A robot without suspension needs a mudguard over its two left wheels. It also carries lights, an antenna and a lifting handle.

Datum: the ground midway between the wheels; x outward, y rearward, z up, in mm.

- Tyres: 290 diameter, 97 wide, centred at x 225, y ±175, z 145. The tread rounds off to 278 diameter at 42 from its middle.
- The body's cover beside it ends at x 170, z 353; ahead of y -163 it falls by 16°.
- A post on the hull offers an upright face at x 173, with 4.9 holes at y ±12 and ±36, z 336. Its foot faces outward at about x 258, leaning out by 12° towards the top, with M4 clearance holes at y 0, z 138 and 154.
- Handle: M6 screws 117 apart, lifting 190 N.
- Corner lights: two M3 fixings each, 55 apart in front and 26 behind.
- Antenna jack: 6.35 thread.
- One spare hole of 8 in the top, closed by a snap-in plug.
- Stay within x 310. No moulds; 150 a year.

Without a mould, the guard has to unfold into one flat blank. I use 2 mm 5052, laser cut, brushed along its edges, folded from the shortest bend to the longest, and powder coated red.

The top falls outward by 12.5° to a crease, and a skirt flares from there to x 275. In front, a tip slopes down at 16° to follow the cover. The wheels never move up or down, so the arches can be cut at 151 mm radius, 6 mm outside the nominal tyre.

An inner flange lies against the post and takes four rivets. It runs on under the tip and props it. A tongue drops from the skirt between the wheels, narrowing to 40 mm at the post's foot, where two pressed-in studs hold it, so the guard is supported on both sides. Its straight edges pass 147 mm from the axles, inside the arches' radius, but out there the tread has rounded off and about 7 mm stays free.

The handle sits 19 mm from the inner edge. Its 190 N then bends the top by only about 3.5 N m beside the riveted flange. Lights hang under the corners on flush studs.

The part in CadQuery (millimetres):

```python
"""Left fender."""

import math
import cadquery as cq

SIDES = (1, -1)  # left, right
X, Y, Z = cq.Vector(1, 0, 0), cq.Vector(0, 1, 0), cq.Vector(0, 0, 1)
CLEAR = {3: 3.4, 4: 4.5, 5: 5.5, 6: 6.6, 8: 9}  # clearance holes
SHEET, PLATE = 2, 3  # the two gauges of 5052; each is bent at a radius of one thickness
EDGE_BREAK = 0.3  # brushed onto the blanks of sheet pieces that are too large to tumble
EDGE_FREE = 25  # on shorter edges, in the bend reliefs, and round screw holes the break is not drawn
WHEELBASE = 350
AXLE_Z = 145
HALF = 170
TAIL_Y = 220
TOP_Z, KINK_Y, FALL, COVER_NOSE_Y = 353, -163, 16, -311
FENDER_X, FENDER_Z, FENDER_FALL, CREASE_X, FENDER_FLANGE_Z = HALF + PLATE, 351.5, 12.5, 245.5, 326
KNEE_X, KNEE_Z, TONGUE_X, TONGUE_Z, TONGUE_HALF, ARCH_R = 275, 210, 256, 121, 20, 151
SKIRT_FRONT, SKIRT_REAR, SKIRT_END_Y = (-209, 320), (279, 321), 283
TIP_X, TIP_R, NOTCH_X, NOTCH_Y, FENDER_TAIL_Y = 187, 8, 192, 234, (297, 304)
TONGUE_STUD_Z = (138, 154)
POST_RIVET_Y = (-36, -12, 12, 36)
POST_RIVET_Z = 336
POST_RIVET_D = 4.8
RIB_L, RIB_Z, RIB_END = 126, 316, 8  # the inner flange runs on under the tip and props it
HANDLE_SPAN = 117
HANDLE_Y = 46
HANDLE_OUT = 19
ANTENNA_OUT = 15.5
ANTENNA_Y = 170
SMA_HOLE = 6.5
BLANK_OUT = 45
BLANK_Y = 230
BLANK_HOLE = 8


def sin(degrees):
    return math.sin(math.radians(degrees))


def cos(degrees):
    return math.cos(math.radians(degrees))


def tan(degrees):
    return math.tan(math.radians(degrees))


def spot(plane, u, v, w=0):
    return plane.toWorldCoords((u, v, w))


def flat(plane, point):
    return plane.toLocalCoords(cq.Vector(point)).toTuple()[:2]


def arch_point(y, angle):
    """A point on the wheel arch round the axle at y."""
    return y + ARCH_R * cos(angle), AXLE_Z + ARCH_R * sin(angle)


def arch_tangent(y, point, turn):
    """The angle at which a line from point touches the wheel arch."""
    dy, dz = point[0] - y, point[1] - AXLE_Z
    return math.degrees(math.atan2(dz, dy) + turn * math.acos(ARCH_R / math.hypot(dy, dz)))


SLOPE = cq.Plane(cq.Vector(0, KINK_Y, TOP_Z), X, cq.Vector(0, -sin(FALL), cos(FALL)))
SHOULDER = cq.Plane(
    cq.Vector(FENDER_X, 0, FENDER_Z),
    cq.Vector(cos(FENDER_FALL), 0, -sin(FENDER_FALL)),
    cq.Vector(sin(FENDER_FALL), 0, cos(FENDER_FALL)),
)
TIP = cq.Plane(cq.Vector(FENDER_X, KINK_Y, FENDER_Z), X, SLOPE.zDir)
TONGUE = cq.Plane(cq.Vector(TONGUE_X, 0, TONGUE_Z), Y, Y.cross(cq.Vector(KNEE_X - TONGUE_X, 0, KNEE_Z - TONGUE_Z)))
CREASE_Z = FENDER_Z - (CREASE_X - FENDER_X) * tan(FENDER_FALL)
CREASE_DOWN, TIP_DOWN = (FENDER_Z - CREASE_Z) / sin(FALL), (KINK_Y - COVER_NOSE_Y) / cos(FALL)
SHOULDER_W = (CREASE_X - FENDER_X) / cos(FENDER_FALL)


def tongue(y, z, out=0):
    return spot(TONGUE, y, (z - TONGUE_Z) / TONGUE.yDir.z, out)


TIP_EDGE = (spot(TIP, TIP_X - FENDER_X, -TIP_DOWN, -SHEET), spot(TIP, CREASE_X - FENDER_X, -CREASE_DOWN, -SHEET))
TAIL_EDGE = (
    spot(SHOULDER, SHOULDER_W, FENDER_TAIL_Y[1], -SHEET),
    spot(SHOULDER, (NOTCH_X - FENDER_X) / cos(FENDER_FALL), FENDER_TAIL_Y[0], -SHEET),
)
FRONT_LIGHT = cq.Plane(TIP_EDGE[0], TIP_EDGE[1] - TIP_EDGE[0], TIP.zDir)
REAR_LIGHT = cq.Plane(TAIL_EDGE[0], TAIL_EDGE[1] - TAIL_EDGE[0], SHOULDER.zDir)
FRONT_LIGHT_STUDS, REAR_LIGHT_STUDS = [(30, 14.5), (85, 14.5)], [(14, 13.5), (40, 13.5)]
FENDER_HANDLE_HOLES = [spot(SHOULDER, HANDLE_OUT, HANDLE_Y + s * HANDLE_SPAN / 2) for s in SIDES]
ANTENNA_HOLE, SPARE_HOLE = spot(SHOULDER, ANTENNA_OUT, ANTENNA_Y), spot(SHOULDER, BLANK_OUT, BLANK_Y)
POST_RIVETS = [(HALF, y, POST_RIVET_Z) for y in POST_RIVET_Y]


class Wall:
    def __init__(self, plane, t, solid):
        self.plane = plane  # the plane is the sheet's outer face, and its z axis points into the metal
        self.t = t
        self.solid = solid
        self.bends = []


def wall(outline, t, inward, rounds=None, setback=0):
    """A flat wall of sheet. A corner given as [point, corner] is reached by an arc through that point; rounds gives corners a radius."""
    corners = [cq.Vector(p[1] if isinstance(p, list) else p) for p in outline]
    plane = cq.Plane(sum(corners, cq.Vector()) * (1 / len(corners)), corners[1] - corners[0], inward)
    face = cq.Workplane(plane).moveTo(*flat(plane, corners[0]))
    for step, end in zip(outline[1:], corners[1:]):
        if isinstance(step, list):
            face = face.threePointArc(flat(plane, step[0]), flat(plane, end))
        else:
            face = face.lineTo(*flat(plane, end))
    solid = face.close().extrude(t)
    for k, radius in (rounds or {}).items():
        middle = corners[k] + inward * (t / 2)
        solid = solid.edges(cq.selectors.NearestToPointSelector(middle.toTuple())).fillet(radius)
    if setback:
        solid = solid.cut(cq.Workplane(plane).moveTo(*flat(plane, corners[0])).rect(2000, 2 * setback).extrude(t))
    return Wall(plane, t, solid)


def flange(body, parent, outline, rounds=None, short=(0, 0)):
    """Folds a wall inward from an edge of parent. The outline's first two corners lie on that edge, at the sharp outside corner;
    the bend is shorter than they by short. Returns the body with the new wall, and the wall."""
    t, inward = parent.t, parent.plane.zDir
    start, end = cq.Vector(outline[0]), cq.Vector(outline[1])
    along = (end - start).normalized()
    square = lambda v: (v - along * v.dot(along)).normalized()
    out, away = square(start - parent.plane.origin), square(cq.Vector(outline[2]) - start)
    angle = math.degrees(math.atan2(away.dot(inward), away.dot(out)))
    setback = 2 * t * tan(angle / 2)
    start, end = start + along * short[0], end - along * short[1]
    strip = (
        cq.Workplane(cq.Plane(start, out, inward))
        .moveTo((1 - setback) / 2, 0)
        .rect(1 + setback, 2000)
        .extrude(t)
    )
    body = body.cut(strip.intersect(parent.solid))
    root = (start + end) * 0.5 - out * setback
    parent.bends.append(
        cq.Workplane(cq.Plane(root, inward, out))
        .moveTo(t / 2, 0)
        .rect(t, (end - start).Length)
        .revolve(angle, (2 * t, 0), (2 * t, 1))
    )
    for bend in parent.bends:
        body = body.union(bend)
    sheet = wall(outline, t, inward * cos(angle) - out * sin(angle), rounds, setback)
    return body.union(sheet.solid), sheet


def pierce(body, sheet, d, points):
    """Round holes through one wall."""
    holes = cq.Workplane(sheet.plane).pushPoints([flat(sheet.plane, p) for p in points]).circle(d / 2).extrude(sheet.t)
    return body.cut(holes)


def break_edges(body, size):
    """Chamfers outline and windows on both sides of a sheet piece, from its largest wall across every bend."""
    faces, free = body.faces().vals(), []
    skin = sorted(faces, key=lambda f: f.Area())[-2:]
    for face in skin:
        for edge in [edge for edge in face.Edges() if not edge.IsClosed()]:
            beyond = next(f for f in faces if f is not face and any(edge.isSame(e) for e in f.Edges()))
            middle = edge.positionAt(0.5)
            if face.normalAt(middle).dot(beyond.normalAt(middle)) < 0.5:
                free.append(edge)
            elif beyond not in skin:
                skin.append(beyond)
    return body.newObject([edge for edge in free if edge.Length() > EDGE_FREE]).chamfer(size)


def make_left_fender():
    skirt_at = lambda y, z: (CREASE_X + (KNEE_X - CREASE_X) * (CREASE_Z - z) / (CREASE_Z - KNEE_Z), y, z)
    shoulder_at = lambda x, y: spot(SHOULDER, (x - FENDER_X) / cos(FENDER_FALL), y)
    axle_y, knee = WHEELBASE / 2, math.degrees(math.asin((KNEE_Z - AXLE_Z) / ARCH_R))
    front, rear = arch_tangent(-axle_y, SKIRT_FRONT, -1), arch_tangent(axle_y, SKIRT_REAR, 1)
    arch = lambda y, angle: skirt_at(*arch_point(y, angle))
    kink, corner = TIP.origin, spot(TIP, CREASE_X - FENDER_X, -CREASE_DOWN)
    top = wall(
        [kink, corner, shoulder_at(CREASE_X, FENDER_TAIL_Y[1]), shoulder_at(NOTCH_X, FENDER_TAIL_Y[0]),
         shoulder_at(NOTCH_X, NOTCH_Y), shoulder_at(FENDER_X, TAIL_Y)],
        SHEET, -SHOULDER.zDir, {3: 2, 4: 6},
    )
    fender = top.solid
    prop = spot(TIP, 0, -RIB_L, -SHEET - 0.3)
    fender, inner = flange(
        fender, top,
        [kink + Y * 2, shoulder_at(FENDER_X, TAIL_Y), (FENDER_X, TAIL_Y, FENDER_FLANGE_Z),
         (FENDER_X, KINK_Y + 80, FENDER_FLANGE_Z), (FENDER_X, KINK_Y, RIB_Z),
         prop - Z * RIB_END, prop, kink + Y * 2 - Z * 7.5],
        {2: 3, 3: 20, 5: 3},
    )
    fender, skirt = flange(
        fender, top,
        [corner + Y * 3, skirt_at(SKIRT_END_Y, CREASE_Z), skirt_at(*SKIRT_REAR), arch(axle_y, rear),
         [arch(axle_y, (rear + 180 - knee) / 2), arch(axle_y, 180 - knee)], arch(-axle_y, knee),
         [arch(-axle_y, (knee + front) / 2), arch(-axle_y, front)], skirt_at(*SKIRT_FRONT)],
        {2: 3, 7: 3}, short=(SHEET, SHEET),
    )
    fender, tip = flange(
        fender, top,
        [kink, corner, spot(TIP, TIP_X - FENDER_X, -TIP_DOWN), spot(TIP, 0, -TIP_DOWN)],
        {2: TIP_R, 3: 2}, short=(7, 4),
    )
    fender, low = flange(
        fender, skirt,
        [arch(axle_y, 180 - knee), arch(-axle_y, knee), tongue(-TONGUE_HALF, TONGUE_Z), tongue(TONGUE_HALF, TONGUE_Z)],
        {2: 2, 3: 2}, short=(SHEET / 2, SHEET / 2),
    )
    fender = pierce(fender, top, CLEAR[6], FENDER_HANDLE_HOLES)
    fender = pierce(fender, top, SMA_HOLE, [ANTENNA_HOLE])
    fender = pierce(fender, top, BLANK_HOLE, [SPARE_HOLE])
    fender = pierce(fender, top, 3, [spot(REAR_LIGHT, *p) for p in REAR_LIGHT_STUDS])  # flush clinch studs
    fender = pierce(fender, tip, 3, [spot(FRONT_LIGHT, *p) for p in FRONT_LIGHT_STUDS])
    fender = pierce(fender, low, 4, [tongue(0, z) for z in TONGUE_STUD_Z])
    fender = pierce(fender, inner, POST_RIVET_D + 0.1, POST_RIVETS)
    return break_edges(fender, EDGE_BREAK)


result = make_left_fender()
```
